- Holds a robot joint's motor in line with its gear; 4 N m peak motor torque. The gear's 204 N m peak output torque also passes through this part, from gear to web. The rotor's air gap is 0.5 mm.
- Datum: the gear's Ø110 mounting face, positive toward the motor.
- Housing: a 12 mm web with a Ø93 bore, its front at 5. This part enters from the front.
- Twelve M4 screws on Ø102 pass from gear to web; a Ø4 pin sits on the same circle at 180°, midway between two screws.
- Gear body: Ø87.49, ending at 28. Next, a bearing plate Ø87.03, from 28.1 to 35.
- Stator: Ø85, core 39.5 to 63.5, Ø82 windings to 67.5.
- Rear bearing: 25 × 37 × 7 from 68, free to slide, with a 0.6 mm spring washer behind.
- Brake: face at 78, Ø43 recess 2 deep, three M4 screws on Ø76 at 0°, 120°, 240°.
- The motor's 11.8 × 5 plug passes to the rear at radius 37.5, at 270°.
- 900 a year.

A 0.5 mm air gap leaves little for stacked errors. Gear, bearing plate, stator and rear bearing therefore all sit in one piece, and their bores are turned in one chucking. They step down from the front: 87.5, 87, 85.06, then 37.01.

6061 carries heat from the stator to the housing. The wall round the stator is 3.5 mm, about what is left between Ø85 and a body that must pass the Ø93 web. Only the first 12 mm behind the flange fits that bore closely, at Ø92.92; the rest is Ø92, so it slides in freely.

The front flange is 5 mm thick and lies between gear and web, so the gear's own screws clamp it. Tightened to 4 kN each, they hold 12 × 4000 N × 0.15 × 0.051 m = 367 N m by friction, against the gear's 204 N m. The stator is bonded, with 0.06 mm of play, against a step at its core's end. The 10 mm rear wall holds the sliding bearing and its washer, takes the brake's threads, and centres the brake on a 1.5 mm spigot. A 15 × 7 slot lets the plug through.

CAD program (build123d, mm):

```python
"""Large motor carrier. The gear's mounting face, the brief's datum, is at z = -41; +z points toward the motor."""

import math
from types import SimpleNamespace as Sizes
from build123d import *

CLEAR = {2: 2.4, 2.5: 2.9, 3: 3.4, 4: 4.5, 5: 5.5, 6: 6.6, 8: 9}
SLIP = 0.04  # off the shaft of a pilot
SEAT_SLIP = 0.08  # off a pilot that enters a casting
BOND = 0.06  # play of a bonded seat
PRESS = 0.02  # a dowel's hole is this much under where it is pressed, and over where it slips
FINE = 0.01  # play of a ground pilot, and of a bearing ring that slides
LEAD = 0.5  # lead-in chamfer
LARGE = Sizes(
    name="Large", axes=(1, 2, 3),
    # outside
    barrel=118, port=114, blend=5, out=71, end=59.5, face=69.5, top=82, rim=45.8, slant=15.5, ring=116,
    wave=[(52, -56), (43, -41), (20, -28), (-16, -39), (-54, -56)], recess=1.2,
    cap_wall=2.5, cap_edge=6, cap_draft=2.5, bead=2.5, crease=40, facet=10, cap_circle=99, cap_screws=(45, 135, 225, 315), cap_screw=25, cap_pocket=1,
    # housing and port
    room=109, mouth=111, web=12, port_room=105, port_flange=10, pilot=64, port_circle=74, port_m=5, port_screw=12, grip=3.6, dowel=5,
    # coupling ring, output flange and the clamp that joins them
    lip_bore=52, hub=60, vee=92, neck=86.5, lip=1.5, clamp=112, clamp_m=4, clamp_screw=20, clamp_arm=50, clamp_seat=11, clamp_pocket=7.2,
    out_m=6, out_circle=46, out_screw=12, key_circle=68, boss=28, key=12,
    # gear unit, size 25
    gear_face=-59, gear_length=46, gear=110, nose=94, nose_length=5.5, bearing_width=18, race=76, case=87.5, cup=62, cup_boss=40, cup_seat=12, teeth=10,
    gear_circle=102, gear_m=4, gear_screws=12, gear_screw=25, gear_pin=(4, 16), o_ring=(72, 2), out_o_ring=(30, 1.5),
    # motor shaft, bearings and seals
    shaft_bore=19.5, wave_m=3, wave_circle=29.5, wave_screw=16, shoulder=38, rotor_seat=28, tail=24, flats=22.5,
    front=(35, 47, 7), rear=(25, 37, 7), seal=42, tube_seal=24, front_lip=1, flange=87,
    # motor, carrier and brake
    stator=85, stator_bore=56, stack=24, end_turn=4, overhang=3, carrier=93, carrier_flange=5, rear_wall=10,
    brake=84, brake_height=14, brake_circle=76, brake_m=4, brake_screw=35, brake_sink=0, lead_radius=37.5, lead_hole=7, lead_length=15,
    # centre tube, encoders and board
    tube=18, tube_bore=14, tail_bearing=(17, 23, 4), magnet=32, cavity=66, lug_fillet=6.5, board=88, board_hole=24, post_circle=76, post_m=3, bridge_y=-20,
    bus_wire=3.2, phase_wire=2, lead_lane=50.5, lay=8,
    # connectors: direction, radius of the mouth, width, depth, height
    sockets={"port": (0, 41, 18, 12, 6), "tube": (180, -20, 18, 12, 6), "motor": (270, 43, 13, 12, 6), "brake": (90, 44.5, 6, 6, 4),
             "output encoder": (150, 44.5, 8, 6, 3), "motor encoder": (210, 44.5, 8, 6, 3)},
    pole=Sizes(y=5.8, hole=2.8, plug=4.8), phase_pins=((-3.5, 1.8), (0, 1.8), (3.5, 1.8)),  # place across and hole
    rated=140, peak=204, speed=150)
SMALL = Sizes(
    name="Small", axes=(4, 5, 6),
    # outside
    barrel=77, port=74, blend=4, out=53, end=43, face=49.5, top=60, rim=31.3, slant=16, ring=75,
    wave=[(35, -41), (29, -30), (13, -23), (-12, -31), (-36, -41)], recess=1,
    cap_wall=2, cap_edge=2.5, cap_draft=1, bead=2.2, crease=28, facet=15, cap_circle=64, cap_screws=(60, 180, 300), cap_screw=20, cap_pocket=2.5,
    # housing and port
    room=70, mouth=71, web=8.5, port_room=67, port_flange=7, pilot=39, port_circle=45, port_m=3, port_screw=10, grip=4, dowel=3,
    # coupling ring, output flange and the clamp that joins them
    lip_bore=32, hub=37, vee=57, neck=53, lip=1.3, clamp=71, clamp_m=3, clamp_screw=12, clamp_arm=31.8, clamp_seat=6.5, clamp_pocket=5.7,
    out_m=3, out_circle=28, out_screw=12, key_circle=42, boss=18, key=10,
    # gear unit, size 14
    gear_face=-42.5, gear_length=34, gear=70, nose=57, nose_length=4, bearing_width=12.5, race=47, case=52.5, cup=37, cup_boss=24, cup_seat=9, teeth=6,
    gear_circle=64, gear_m=3, gear_screws=8, gear_screw=16, gear_pin=(3, 12), o_ring=(44, 1.5), out_o_ring=(20, 1),
    # motor shaft, bearings and seals
    shaft_bore=13, wave_m=2, wave_circle=20.5, wave_screw=10, shoulder=27, rotor_seat=19, tail=16.5, flats=15.5,
    front=(25, 32, 4), rear=(17, 23, 4), seal=32, tube_seal=16, front_lip=0.8, flange=52,
    # motor, carrier and brake
    stator=50, stator_bore=30, stack=12, end_turn=2.5, overhang=0, carrier=57, carrier_flange=3.5, rear_wall=6,
    brake=53, brake_height=10, brake_circle=46, brake_m=3, brake_screw=25, brake_sink=2, lead_radius=21, lead_hole=5, lead_length=10,
    # centre tube, encoders and board
    tube=12, tube_bore=9, tail_bearing=(12, 18, 4), magnet=21, cavity=39, lug_fillet=5.5, board=56, board_hole=13, post_circle=48, post_m=2.5, bridge_y=-13,
    bus_wire=2, phase_wire=1.2, lead_lane=32, lay=5.5,
    # connectors: direction, radius of the mouth, width, depth, height
    sockets={"port": (0, 25.5, 14, 8, 4), "tube": (180, -13, 14, 8, 4), "motor": (270, 27.5, 9, 8, 4), "brake": (90, 28, 6, 6, 4),
             "output encoder": (150, 28, 8, 6, 3), "motor encoder": (210, 28, 8, 6, 3)},
    pole=Sizes(y=4.8, hole=2, plug=3.2), phase_pins=((-2.5, 1.1), (0, 1.1), (2.5, 1.1)),  # place across and hole
    rated=14, peak=36, speed=180)
COLLAR_FACE = Sizes(pilot=LARGE.pilot, port_circle=99, port_m=5, port_screw=16, grip=6.5, dowel=5)
RIM_HEIGHT = 2  # the bright edge of a coupling ring
WASHER = 0.6  # fitted height of a wave washer
CAVITY_HEIGHT, FLOOR = 6.5, 5  # of the encoder bracket
SPIGOT = 1.5  # of carrier and brake
HEAD = Sizes(depth=6.5, width=16, height=3, holes=11, gap=0.5)  # encoder read head
POST = 7
SIGNAL = Sizes(pins=4, pitch=1.25, hole=0.6, plug=5.8, wire=2)  # the middle plug of a bus connector
CLAMP_PLAY = (0.2, 0.5)
GEAR_PIN = 180
GEAR_RECESS = 2.5
SHAFT_SEAL_WIDTH = 4
BRAKE_SCREWS = (0, 120, 240)
for j in (LARGE, SMALL):  # heights along a joint's axis, from the output to the cap
    j.flange_z = -j.out + RIM_HEIGHT
    j.clamp_height = -j.end - j.flange_z - sum(CLAMP_PLAY)
    j.seam_z = j.flange_z + CLAMP_PLAY[0] + j.clamp_height / 2
    j.gear_screw_z = j.gear_face + 1.5 + j.nose_length
    j.carrier_z = j.gear_face + j.bearing_width
    j.web_z = j.carrier_z + j.carrier_flange
    j.gear_back = j.gear_face + j.gear_length
    j.shaft_z = j.gear_back - GEAR_RECESS
    j.seal_z = j.shaft_z + 0.5
    j.front_z = j.seal_z + SHAFT_SEAL_WIDTH + j.front_lip
    j.front_top = j.front_z + j.front[2]
    j.flange_top = j.front_top - j.overhang
    j.stack_z = j.flange_top + 0.5 + j.end_turn
    j.wall_z = j.stack_z + j.stack + j.end_turn + 0.5
    j.brake_z = j.wall_z + j.rear_wall
    j.bracket_z = j.brake_z + j.brake_height
    j.floor_z = j.bracket_z + CAVITY_HEIGHT
    j.floor_top = j.floor_z + FLOOR
    j.magnet_z = j.floor_top + 0.4
    j.motor_magnet_z = j.bracket_z + 0.7
    j.tube_z = j.flange_z + 3
    j.board_z = j.floor_top + POST
    j.head_radius = j.magnet / 2 + HEAD.gap + HEAD.depth / 2
    j.magnet_seat = j.tail_bearing[0] - 0.5
    j.motor_magnet_seat = j.tail - 0.5
    j.wave_z = j.shaft_z - j.teeth
    j.bundle = 2 * j.pole.y + j.bus_wire
    j.signal_pins = [((k - (SIGNAL.pins - 1) / 2) * SIGNAL.pitch, SIGNAL.hole) for k in range(SIGNAL.pins)]
    j.bus_pins = [(-j.pole.y, j.pole.hole), *j.signal_pins, (j.pole.y, j.pole.hole)]
    j.bus_plugs = [(-j.pole.y, j.pole.plug), (0, SIGNAL.plug), (j.pole.y, j.pole.plug)]
    j.port_faces = (j, COLLAR_FACE) if j is LARGE else (j,)
    j.gear_angles = [360 / j.gear_screws * (k + 0.5) for k in range(j.gear_screws)]
DOWN = (Align.CENTER, Align.CENTER, Align.MAX)


def polar(radius, angle):
    return radius * math.cos(math.radians(angle)), radius * math.sin(math.radians(angle))


def circle_of(diameter, angles, z=0):
    return [Pos(*polar(diameter / 2, angle), z) for angle in angles]


def chamfered(corners):
    """(radius, z) points from (diameter, z) corners; a third number chamfers its corner."""
    points, flat = [], [(c[0] / 2, c[1]) for c in corners]
    for k, (corner, here) in enumerate(zip(corners, flat)):
        if len(corner) == 2:
            points.append(here)
            continue
        for other in (flat[k - 1], flat[(k + 1) % len(flat)]):
            share = corner[2] / math.dist(here, other)
            points.append(tuple(a + (b - a) * share for a, b in zip(here, other)))
    return points


def half_section(corners):
    with BuildSketch(Plane.XZ) as section:
        with BuildLine():
            Polyline(chamfered(corners), close=True)
        make_face()
    return section.sketch


def bore(places, diameter, depth):
    """Flat-bottomed holes, down from each place."""
    with Locations(*places):
        Cylinder(diameter / 2, depth, align=DOWN, mode=Mode.SUBTRACT)


def carrier_section(j):
    """The seats for gear, bearing flange, stator and rear bearing are bored in one chucking; the rear bearing slides in its seat, under the wave washer."""
    seat, pocket, spigot = j.web_z + j.web, j.wall_z + j.rear[2] + WASHER, j.rear[1] + 6
    stack_top = j.stack_z + j.stack
    return [(j.case, j.carrier_z, 1), (j.gear, j.carrier_z, 0.3), (j.gear, j.web_z, LEAD), (j.carrier - SEAT_SLIP, j.web_z), (j.carrier - SEAT_SLIP, seat), (j.carrier - 1, seat + 2),
            (j.carrier - 1, j.brake_z, LEAD), (spigot - SLIP, j.brake_z), (spigot - SLIP, j.brake_z + SPIGOT, 0.3), (j.rear[1] - 3, j.brake_z + SPIGOT, 0.3),
            (j.rear[1] - 3, pocket), (j.rear[1] + FINE, pocket), (j.rear[1] + FINE, j.wall_z, LEAD), (j.stator - 2, j.wall_z), (j.stator - 2, stack_top),
            (j.stator + BOND, stack_top), (j.stator + BOND, j.flange_top, 0.2), (j.flange, j.flange_top), (j.flange, j.gear_back + 1), (j.case, j.gear_back + 0.2)]


def plug_slot(j):
    """The motor's plug passes the carrier's rear wall here."""
    with BuildSketch() as slot:
        with Locations(Rot(0, 0, j.sockets["motor"][0]) * Pos(j.lead_radius, 0)):
            SlotOverall(j.lead_length, j.lead_hole, rotation=90)
    return slot.sketch


LARGE.bought = Sizes(
    gear="strain wave reducer size 25, 100:1, hollow long-cup type, 140 N m average, 204 N m peak, with sealed crossed roller bearing for 250 N m of tilt",
    gear_grams=(520, 380, 390, 70, 140), motor="frameless servo motor 85 x 32, 48 V 520 W 12 A, 2 N m, 4 N m peak", motor_grams=(560, 235),
    brake="spring-applied hollow disc brake 84 x 14 with hand release, 48 V 9 W, 2.5 N m", brake_grams=(380, 50),
    front="ball bearing 6807-2Z C3 35 x 47 x 7", rear="BEARING 6805", tail="ball bearing 6703-2Z 17 x 23 x 4",
    bus="keyed board connector with three plugs: 2 x 1 pole 60 A, 4 poles 2 A", phases="keyed board connector 3-pin with crimp plug, 30 A")
SMALL.bought = Sizes(
    gear="strain wave reducer size 14, 100:1, hollow long-cup type, 14 N m average, 36 N m peak, with sealed crossed roller bearing for 75 N m of tilt",
    gear_grams=(160, 110, 85, 20, 40), motor="frameless servo motor 50 x 17, 48 V 125 W 3 A, 0.4 N m, 1 N m peak", motor_grams=(115, 35),
    brake="spring-applied hollow disc brake 53 x 10 with hand release, 48 V 5 W, 0.4 N m", brake_grams=(105, 15),
    front="ball bearing 6705-2Z C3 25 x 32 x 4", rear="ball bearing 6703-2Z 17 x 23 x 4", tail="ball bearing 6701-2Z 12 x 18 x 4",
    bus="keyed board connector with three plugs: 2 x 1 pole 30 A, 4 poles 2 A", phases="keyed board connector 3-pin with crimp plug, 9 A")
j = LARGE

with BuildPart() as piece:
    revolve(half_section(carrier_section(j)), Axis.Z)
    bore(circle_of(j.gear_circle, j.gear_angles, j.web_z), CLEAR[j.gear_m], j.carrier_flange)
    bore(circle_of(j.gear_circle, [GEAR_PIN], j.web_z), j.gear_pin[0] - PRESS, j.carrier_flange)
    bore(circle_of(j.brake_circle, BRAKE_SCREWS, j.brake_z), j.brake_m, j.rear_wall)
    extrude(Pos(0, 0, j.wall_z) * plug_slot(j), amount=j.rear_wall, mode=Mode.SUBTRACT)

result = piece.part
```
